This frame joins a folding quadcopter's arms, legs and batteries; 8,000 a year. Millimetres: x from the centreline (mirrored), y aft, z from the ground.

Arms: spigots 25 x 32 at z 276, shoulders at (80, -123), 30° forward of abeam, and (74, 124), 35° aft. Vertical M3s sit 8 and 16 in. Each lifts 37 N, up to 328 out.

Legs: faces at x 64.5, M3 at y ±19, z 266 and 286. A skid takes 100 N sideways at the ground.

M3 on the deck, z 291: rails (22, -24/100), heat sink (24, -107.5), inertial unit (16, -64).

M3 below: power board, 64 x 92 about y 5, z 281. At z 261: 1 mm floor (54, -80/84; 56, ±6), belly (23, -117; 54, -32/62; 26, 109), gimbal bracket (44, -56). Bracket's front: (15.5, -132), z 281.

Leads pass through deck and arms.

Four angled arm seats, two leg faces and nearly fifty screw points in one piece, 8,000 times a year, call for a die casting in A380. It is drawn straight up and down, without slides.

The deck is 2 mm thick with side walls down to z 261, so that the screwed floor closes it to a box 30 mm high. Two ribs run from leg face to leg face, and arch 3 mm above the power board. Bosses under the deck reach the screws below.

An arm's 37 N at 328 mm gives 12 N m, or at least 380 N at each end of its 32 mm spigot. So the 25 mm bores are machined, and the stubs' ends and the leg faces are milled from 0.6 mm of stock. The stubs are cored from below to save metal. Windows for leads and air have 3° of draft. The front faces of the gimbal bracket's two bosses, 9.5 mm high, are not milled, and would drag in the die if they stood upright. So they lean back by 1°, or 0.17 mm, toward the top, which puts them 0.09 mm behind y -132 at the screws. Most of the small holes are drilled in a jig.

The model, in FreeCAD:

```python
"""Centre frame."""

import math
import FreeCAD as App
import Part
from FreeCAD import Vector

NOSE_Y = -134
YOKE_SCREW = (15.5, 281)
BELLY_SCREWS = [(23, -117), (54, -32), (54, 62), (26, 109)]
ARM_Z, FRAME_HALF_HEIGHT, FRAME_WALL = 276, 15, 2
FRAME_TOP, FRAME_BOTTOM = ARM_Z + FRAME_HALF_HEIGHT, ARM_Z - FRAME_HALF_HEIGHT
STUB_HALF, STUB_LENGTH, SPIGOT_D, SPIGOT_LENGTH, ROOT_SCREWS = 15, 27, 25, 32, (8, 16)
STUB_WINDOW, STUB_WINDOW_AT = (20, 23), 15.5
LEG_PAD_X, LEG_PAD_HALF, LEG_SCREW_Y, LEG_SCREW_Z = 64.5, 23.5, 19, (266, 286)
CAST_STOCK, WINDOW_DRAFT = 0.6, 3
RIB_Y = 6
RIB_FOOT = 284
FLOOR_PILLARS = [(54, -80), (54, 84)]
RIB_PILLARS = [(56, -RIB_Y), (56, RIB_Y)]
POWER_BOARD, POWER_BOARD_Y, POWER_BOARD_Z, POWER_BOARD_HOLES = (72, 100), 5, 281, (64, 92)
SINK_BACK = -104.5
SINK_RIB = 6
SINK_PORT_Y = SINK_BACK - SINK_RIB / 2
FAN_X = 14
FAN_HOLES = 20
IMU_Y, IMU_HOLES = -64, 32
RAIL_X = 22
RAIL_Y = 38
RAIL_HOLES = 124
FRONT = dict(motor=(364, -287), heading=-30, reach=305, shoulder=-23)
REAR = dict(motor=(316, 293), heading=35, reach=275, shoulder=-20)
FOOT_AT = (44, -56)
SIDES = (1, -1)
UP, DOWN, FORE, AFT = Vector(0, 0, 1), Vector(0, 0, -1), Vector(0, -1, 0), Vector(0, 1, 0)


def cos(degrees):
    return math.cos(math.radians(degrees))


def tan(degrees):
    return math.tan(math.radians(degrees))


def mirrored(points):
    """Each point and its twin across x = 0."""
    return [(side * x, *rest) for x, *rest in points for side in SIDES]


def symmetric(half):
    """The corners of an outline from those of its right half."""
    return [*half, *((-x, *rest) for x, *rest in reversed(half))]


def rectangle(width, height, radius=0, at=(0, 0)):
    return [(at[0] + i * width / 2, at[1] + j * height / 2, radius) for i, j in ((1, -1), (1, 1), (-1, 1), (-1, -1))]


def four(width, height):
    """A pattern of four holes."""
    return [corner[:2] for corner in rectangle(width, height)]


def outline(z, corners, inset=0):
    """A level wire through corners (x, y) or (x, y, radius), drawn inward by inset."""
    points = [Vector(c[0], c[1], z) for c in corners]
    hand = math.copysign(1, sum(a.cross(b).z for a, b in zip(points, points[1:] + points[:1])))
    turns = []
    for k, corner in enumerate(corners):
        come = (points[k] - points[k - 1]).normalize()
        go = (points[(k + 1) % len(points)] - points[k]).normalize()
        inward = Vector(-come.y - go.y, come.x + go.x, 0) * (hand / (1 + come.dot(go)))
        tip, bend = points[k] + inward * inset, math.degrees(come.getAngle(go))
        if len(corner) < 3 or not corner[2]:
            turns.append([tip])
            continue
        radius = max(corner[2] - math.copysign(1, come.cross(go).z * hand) * inset, 0.2)
        run, rise = radius * tan(bend / 2), radius * (1 / cos(bend / 2) - 1)
        turns.append([tip - come * run, tip + (go - come).normalize() * rise, tip + go * run])
    edges = []
    for turn, following in zip(turns, turns[1:] + turns[:1]):
        if len(turn) == 3:
            edges.append(Part.Arc(*turn).toShape())
        edges.append(Part.LineSegment(turn[-1], following[0]).toShape())
    return Part.Wire(edges)


def lofted(sections):
    """A ruled solid through sections (height, corners, inset)."""
    return Part.makeLoft([outline(*section) for section in sections], True, True)


def drafted(corners, start, end, draft=0):
    """Extrudes an outline along z; it narrows toward the end by the draft angle."""
    return lofted([(start, corners), (end, corners, abs(end - start) * tan(draft))])


def round_solid(at, way, d, length, draft=0):
    if not draft:
        return Part.makeCylinder(d / 2, length, at, way)
    return Part.makeCone(d / 2, d / 2 - length * tan(draft), length, at, way)


def placed(shape, place):
    return shape.transformed(place.toMatrix())


COARSE_PITCH = {2: 0.4, 2.5: 0.45, 3: 0.5, 4: 0.7}


def tapped(at, along, size, length):
    """A hole (at, along, d, depth, thread); thread is its length, if the hole is tapped."""
    return at, along, size, length + 4 * COARSE_PITCH[size], length


def drill(body, holes):
    """Cuts drilled and tapped holes, each with the drill's point."""
    tools = []
    for at, along, d, depth, thread in holes:
        core = (d - COARSE_PITCH[d] if thread else d) / 2
        mouth = [(d / 2, 0), (d / 2, thread), (core, thread)] if thread else [(core, 0)]
        section = [(0, 0), *mouth, (core, depth), (0, depth + core / tan(59)), (0, 0)]
        profile = Part.Face(Part.makePolygon([Vector(x, 0, z) for x, z in section]))
        tool = profile.revolve(Vector(0, 0, 0), UP, 360)
        tools.append(placed(tool, App.Placement(at, App.Rotation(UP, along))))
    return body.cut(tools)


CORNERS = [(FRONT, 1), (FRONT, -1), (REAR, 1), (REAR, -1)]
STUB = symmetric([(STUB_HALF, 0), (STUB_HALF, -STUB_LENGTH + 5, 12), (STUB_HALF + 1.2, -STUB_LENGTH - 15)])


def stub_place(arm, side):
    """On the end face of one of the frame's stubs: y outward, z up."""
    heading = arm["heading"] if side > 0 else 180 - arm["heading"]
    motor = App.Placement(Vector(side * arm["motor"][0], arm["motor"][1], ARM_Z), App.Rotation(UP, heading))
    return motor * App.Placement(Vector(arm["shoulder"] - arm["reach"], 0, 0), App.Rotation(UP, -90))


RAIL_SCREWS = mirrored([(RAIL_X, RAIL_Y + end * RAIL_HOLES / 2) for end in SIDES])
FRAME = symmetric([(31, -124.5, 6), (61, -92.5, 8), (61, 104, 6), (46, 117, 6)])
FRAME_UNDERSIDE = FRAME_TOP - FRAME_WALL
POWER_SCREWS = [(x, POWER_BOARD_Y + y) for x, y in four(*POWER_BOARD_HOLES)]
SINK_SCREWS = mirrored([(FAN_X + FAN_HOLES / 2, SINK_PORT_Y)])
IMU_SCREWS = mirrored([(IMU_HOLES / 2, IMU_Y)])
LEG_SCREWS = [(y, z) for y in (-LEG_SCREW_Y, LEG_SCREW_Y) for z in LEG_SCREW_Z]
FLOOR_SCREWS = mirrored(FLOOR_PILLARS + RIB_PILLARS)
FLOOR_HOLES = [*mirrored([*BELLY_SCREWS, FOOT_AT]), *FLOOR_SCREWS]
FRAME_HOLES = [
    *(tapped(Vector(x, y, FRAME_BOTTOM), UP, 3, 7) for x, y in FLOOR_HOLES),
    *(tapped(Vector(x, y, POWER_BOARD_Z), UP, 3, 5.5) for x, y in POWER_SCREWS),
    *(tapped(Vector(x, y, FRAME_TOP), DOWN, 3, 6) for x, y in IMU_SCREWS),
    *(tapped(Vector(x, NOSE_Y + 2, z), AFT, 3, 11) for x, z in mirrored([YOKE_SCREW])),  # through boss and wall
    *((stub_place(*corner).multVec(Vector(0, -back, FRAME_HALF_HEIGHT)), DOWN, 3.2, 5, 0) for corner in CORNERS for back in ROOT_SCREWS)]
LEG_HOLES = [tapped(Vector(side * LEG_PAD_X, y, z), Vector(-side, 0, 0), 3, 8) for side in SIDES for y, z in LEG_SCREWS]
STUB_CORE = rectangle(*STUB_WINDOW, 2, (0, -STUB_WINDOW_AT))


def stub_cores():
    """Each stub is cored from below, and so is the corner behind it; the bore is cut through the walls that remain."""
    behind = rectangle(STUB_WINDOW[0] + 2, 14, 2, (0, -SPIGOT_LENGTH - 6.5))
    cores = [lofted([(-FRAME_HALF_HEIGHT, plan), (top, plan, 0.7)]) for plan, top in ((STUB_CORE, SPIGOT_D / 2 - 0.6), (behind, FRAME_HALF_HEIGHT - FRAME_WALL))]
    return [placed(core, stub_place(*corner)) for corner in CORNERS for core in cores]


def frame_casting():
    frame = lofted([(FRAME_BOTTOM, FRAME, 0.35), (ARM_Z, FRAME), (FRAME_TOP, FRAME, 0.35)])
    pads = rectangle(2 * (LEG_PAD_X + CAST_STOCK), 2 * LEG_PAD_HALF, 1)
    pads = lofted([(FRAME_BOTTOM, pads, 0.3), (ARM_Z, pads), (FRAME_TOP, pads, 0.3)])
    rounding = ((-15, 3.6), (-13.6, 1.4), (-11, 0.3), (0, 0), (11, 0.3), (13.6, 1.4), (15, 3.6))
    stub = lofted([(z, [(x - math.copysign(inset, x), y + CAST_STOCK - math.copysign(abs(z), y + 1) * tan(1.2), *r) for x, y, *r in STUB]) for z, inset in rounding])
    frame = frame.fuse([pads, *(placed(stub, stub_place(*corner)) for corner in CORNERS)])

    bulkhead = rectangle(40, 9, 0, (0, 4.5 - SPIGOT_LENGTH))
    bulkhead = lofted([(-FRAME_HALF_HEIGHT, bulkhead, 0.8), (FRAME_HALF_HEIGHT, bulkhead)])
    room = lofted([(FRAME_BOTTOM, FRAME, 1.9), (FRAME_UNDERSIDE, FRAME, 2.6)])
    room = room.cut([placed(bulkhead, stub_place(REAR, side)) for side in SIDES])
    between_pads = drafted(rectangle(2 * LEG_PAD_X - 6, 2 * LEG_SCREW_Y - 9, 2), FRAME_BOTTOM, FRAME_UNDERSIDE, 1.4)
    frame = frame.cut([*room.Solids, between_pads]).removeSplitter()

    # pillars and bosses under the deck, tied to the wall
    pieces = []
    skin = lofted([(FRAME_BOTTOM, FRAME, 1), (FRAME_TOP, FRAME, 1)])
    for x, y in mirrored(BELLY_SCREWS + FLOOR_PILLARS):
        to_wall = (math.copysign(12, x), 0) if abs(x) > 50 else (0, math.copysign(12, y))
        plan = rectangle(7.4 + abs(to_wall[0]), 7.4 + abs(to_wall[1]), 3.4, (x + to_wall[0] / 2, y + to_wall[1] / 2))
        pieces += lofted([(FRAME_UNDERSIDE, plan), (FRAME_BOTTOM, plan, 0.6)]).common(skin).Solids
    for x, y in mirrored([FOOT_AT]):
        pieces.append(round_solid(Vector(x, y, FRAME_UNDERSIDE), DOWN, 7.4, FRAME_UNDERSIDE - FRAME_BOTTOM, 1.2))
        pieces.append(drafted(rectangle(16, 2.6, 0, (x + math.copysign(8, x), y)), FRAME_UNDERSIDE, FRAME_BOTTOM + 4, 1.2))
    # two ribs from leg pad to leg pad, which arch over the power board
    arch = symmetric([(POWER_BOARD[0] / 2 + 1, RIB_FOOT), (RIB_PILLARS[0][0] - 8, FRAME_BOTTOM + 1), (LEG_PAD_X, FRAME_BOTTOM + 1), (LEG_PAD_X, FRAME_TOP)])
    for _, y in RIB_PILLARS:
        plan = rectangle(2 * LEG_PAD_X - 3, 3.2, 0, (0, y))
        profile = Part.Face(Part.makePolygon([Vector(x, y - 2, z) for x, z in arch + arch[:1]]))
        pieces += lofted([(FRAME_UNDERSIDE, plan), (FRAME_BOTTOM, plan, 0.55)]).common(profile.extrude(Vector(0, 4, 0))).Solids
    for x, y in mirrored(RIB_PILLARS):
        pieces.append(round_solid(Vector(x, y, FRAME_UNDERSIDE), DOWN, 7.4, FRAME_UNDERSIDE - FRAME_BOTTOM, 1.2))
    for x, y in POWER_SCREWS:
        pieces.append(round_solid(Vector(x, y, FRAME_UNDERSIDE), DOWN, 7, FRAME_UNDERSIDE - POWER_BOARD_Z, 2))
    for x, y in IMU_SCREWS:
        pieces.append(round_solid(Vector(x, y, FRAME_UNDERSIDE), DOWN, 7, 4, 2))
    for x, z in mirrored([YOKE_SCREW]):
        # the front face leans back as draft; the rear end stays within the wall
        pieces.append(lofted([(height, rectangle(7.4 - 2 * (height - ARM_Z) * tan(2), 9, 0, (x, NOSE_Y + 6.5 + (height - ARM_Z) * tan(1)))) for height in (ARM_Z, z + 4.5)]))
    frame = frame.fuse(pieces).removeSplitter()

    # ways for air and cables
    windows = [rectangle(36, 8, 3, (0, -116.5)), rectangle(64, 16, 4, (0, -90)), rectangle(18, 24, 5, (0, -31)), rectangle(18, 34, 5, (0, 77))]
    windows += [rectangle(16, 26, 4, (side * 30, -64)) for side in SIDES]
    tools = [drafted(window, FRAME_UNDERSIDE, FRAME_TOP, -WINDOW_DRAFT) for window in windows]
    for x, y in (*RAIL_SCREWS, *SINK_SCREWS):
        tools.append(round_solid(Vector(x, y, FRAME_UNDERSIDE), UP, 3.4, FRAME_WALL, -WINDOW_DRAFT))
    return frame.cut(tools + stub_cores())


def make_centre_frame():
    stub_tools = [
        Part.makeBox(34, 2, 34, Vector(-17, 0, -17)),
        round_solid(Vector(0, 0, 0), FORE, SPIGOT_D, SPIGOT_LENGTH + 2),
        round_solid(Vector(0, 0, 0), FORE, SPIGOT_D + 1, 0.6, 45)]
    tools = [placed(tool, stub_place(*corner)) for corner in CORNERS for tool in stub_tools]
    for side in SIDES:
        tools.append(Part.makeBox(2, 2 * LEG_PAD_HALF + 2, 34, Vector(side * (LEG_PAD_X + 1) - 1, -LEG_PAD_HALF - 1, ARM_Z - 17)))
    frame = frame_casting().cut(tools)
    return drill(frame, [*LEG_HOLES, *FRAME_HOLES]).removeSplitter()


result = make_centre_frame()
Part.show(result)
```
